One block per table, 300 a year, joins motor, pump, tank and valves of a lift's hydraulic pack. Flow is 4.5 l/min at up to 160 bar; relief opens at 175.

The motor's axis is the datum. Motor side: 95 mm spigot, four M8 on a 115 mm circle. Opposite, 55 mm away because of the coupling: pump with 32 mm spigot, M8 screws 26 mm above and below, outlet 24 mm left (seen from the motor) and 26 mm up, body 70 mm square. Round the pump: tank neck, 110 mm bore, with a 130 mm square flange and M6 bolts at ±55 mm, sealed by an O-ring of 114 mm bore and 3 mm cord. The mounting plate lies 94 mm below, with M10 screws at ±45 mm.

Fit M16 x 1.5 cartridges with 10 mm noses: check, relief, lowering valve and, after it, a flow regulator. The hose port is M14 x 1.5. Oil must return inside the neck.

Motor, pump, tank, hose and four valves meet here, so the block is one milled piece that is also the pack's foot. Aluminium 6061-T6 machines quickly and carries 175 bar in small bores.

It is 130 mm wide, like the tank flange, which leaves 4 mm of metal outside the O-ring groove. It is 55 mm thick and 159 mm high, down to the mounting plate.

All valve bores lie at mid-thickness, clear of the screw holes. The pump feeds a 9 mm gallery through the check valve to the hose port's drilling, which runs on down to the lowering valve. Most drillings start in a valve cavity or port; only the link between lowering valve and regulator needs a plug. That link passes 2.5 mm from the pump's bore: 17.5 x 9 / 5 = 32 MPa, which is safe.

Both return holes open between the pump's body and the neck's wall. Each cavity has a conical lead-in, so the nose's O-ring is not cut.

The part in CadQuery (millimetres):

```python
"""Valve block. The origin is where the motor's axis meets the motor side; y points up, z toward the motor."""

from math import cos, radians, sin, tan
import cadquery as cq

FLOOR_T = 6
PORT = 14
PORT_PITCH = 1.5
PACK_Z = 105
PLATE_T = 5
BLOCK_W, BLOCK_T, BLOCK_BOLT_X = 130, 55, 45
MOTOR_SPIGOT = 95
MOTOR_PCD = 115
PUMP_SPIGOT = 32
PUMP_SCREW_Y = 26
SPIGOT_DEPTH = 4
GALLERY_Y, PUMP_PORT_X, OUTLET_X, LOWERING_Y, RELIEF_RETURN_Y = 26, -24, 40, 10, 46
LINK_X, LINK_PLUG, FLOW_Y, RETURN_X = 23, (10, 1), -25, 43  # the lowering oil returns below the tank's lowest level
CHECK_DEPTH, RELIEF_DEPTH, LOWERING_DEPTH, CAVITY = 46, 24, 28, 16
NOSE = 10
NOSE_LEAD_IN = 12
TANK_RING, SPIGOT_RING = (114, 3, 4, 2.3), (34, 2, 2.7, 1.5)  # bore, cord, groove width and depth
FLANGE_BOLTS = 110
PLATE_TOP = FLOOR_T + PLATE_T
BLOCK_FOOT = PACK_Z - PLATE_TOP
DRILL_POINT = 0.18  # of the diameter, at 140 degrees
COARSE = {4: 0.7, 5: 0.8, 6: 1, 8: 1.25, 10: 1.5, 12: 1.75}
X, Y, Z, _X, _Y, _Z = (1, 0, 0), (0, 1, 0), (0, 0, 1), (-1, 0, 0), (0, -1, 0), (0, 0, -1)
SIDES = (-1, 1)


def plain(at, along, d, depth):
    return {"at": at, "along": along, "d": d, "depth": depth}


def tapped(at, along, d, length, pitch=None, depth=None):
    pitch = pitch or COARSE[d]
    return {**plain(at, along, round(d - pitch, 2), depth or length + 2 * pitch), "tap": d, "tap_depth": length}


def cavity(at, along, depth, reach):
    """For a cartridge: its thread, a lead-in for the ring on its nose, and the reamed bore in which that seals."""
    hole = tapped(at, along, CAVITY, 14, PORT_PITCH, depth)
    return [{**hole, "lead_in": depth + DRILL_POINT * (hole["d"] - NOSE_LEAD_IN)}, plain(at, along, NOSE, reach)]


MOTOR_BOLTS = [(MOTOR_PCD / 2 * cos(radians(a)), MOTOR_PCD / 2 * sin(radians(a))) for a in range(45, 360, 90)]
TANK_BOLTS = [(i * FLANGE_BOLTS / 2, j * FLANGE_BOLTS / 2) for i in SIDES for j in SIDES]
MID, EDGE = -BLOCK_T / 2, BLOCK_W / 2
BLOCK_HOLES = [
    *(tapped((x, y, 0), _Z, 8, 15) for x, y in MOTOR_BOLTS),
    *(tapped((x, y, -BLOCK_T), Z, 6, 14, depth=BLOCK_T + 2) for x, y in TANK_BOLTS),
    *(tapped((0, s * PUMP_SCREW_Y, -BLOCK_T), Z, 8, 16) for s in SIDES),
    *(tapped((s * BLOCK_BOLT_X, -BLOCK_FOOT, MID), Y, 10, 19) for s in SIDES),
    # pump, check valve, gallery, outlet
    plain((PUMP_PORT_X, GALLERY_Y, -BLOCK_T), Z, 6, -MID),
    *cavity((-EDGE, GALLERY_Y, MID), X, CHECK_DEPTH, CHECK_DEPTH + 12),
    plain((-EDGE, GALLERY_Y, MID), X, 9, EDGE + OUTLET_X + 1),
    tapped((OUTLET_X, EDGE, MID), _Y, PORT, 15, PORT_PITCH),
    plain((OUTLET_X, EDGE, MID), _Y, 6, EDGE - LOWERING_Y),
    # relief valve and its return
    *cavity((PUMP_PORT_X, EDGE, MID), _Y, RELIEF_DEPTH, EDGE - GALLERY_Y),
    plain((PUMP_PORT_X, RELIEF_RETURN_Y, -BLOCK_T), Z, 4, -MID),
    # lowering valve, the plugged link from its nose to that of the flow control, and the return
    *(hole for y in (LOWERING_Y, FLOW_Y) for hole in cavity((EDGE, y, MID), _X, LOWERING_DEPTH, EDGE - LINK_X + 1)),
    tapped((LINK_X, -BLOCK_FOOT, MID), Y, LINK_PLUG[0], 11, LINK_PLUG[1], BLOCK_FOOT + LOWERING_Y),
    plain((RETURN_X, FLOW_Y, -BLOCK_T), Z, 5, -MID)]
LEAD_IN_L = NOSE_LEAD_IN / 2 / tan(radians(30))


def facing(at, along):
    return cq.Location(cq.Plane(origin=at, normal=along))


def drill(part, holes):
    """Cuts the holes, with their drill points, from the part."""
    for hole in holes:
        r, depth = hole["d"] / 2, hole["depth"]
        profile = [(0, 0)]
        if "tap" in hole:
            profile += [(hole["tap"] / 2, 0), (hole["tap"] / 2, hole["tap_depth"]), (r, hole["tap_depth"])]
        else:
            profile += [(r, 0)]
        profile += [(r, depth)]
        if "lead_in" in hole:
            profile += [(NOSE_LEAD_IN / 2, hole["lead_in"]), (0, hole["lead_in"] + LEAD_IN_L)]
        else:
            profile += [(0, depth + DRILL_POINT * hole["d"])]
        cutter = cq.Workplane("XZ").polyline(profile).close().revolve(360, (0, 0), (0, 1))
        part = part.cut(cutter.val().moved(facing(hole["at"], hole["along"])))
    return part


block = (
    cq.Workplane("XY", origin=(0, -BLOCK_FOOT, -BLOCK_T))
    .box(BLOCK_W, BLOCK_FOOT + EDGE, BLOCK_T, centered=(True, False, False))
    .copyWorkplane(cq.Workplane("XY"))
    .pushPoints([(0, 0)])
    .cboreHole(PUMP_SPIGOT, MOTOR_SPIGOT, SPIGOT_DEPTH)
)
for bore, _, width, depth in (TANK_RING, SPIGOT_RING):
    groove = cq.Workplane("XY", origin=(0, 0, -BLOCK_T)).circle(bore / 2 + width).circle(bore / 2).extrude(depth)
    block = block.cut(groove)
block = drill(block, BLOCK_HOLES)

result = block
```
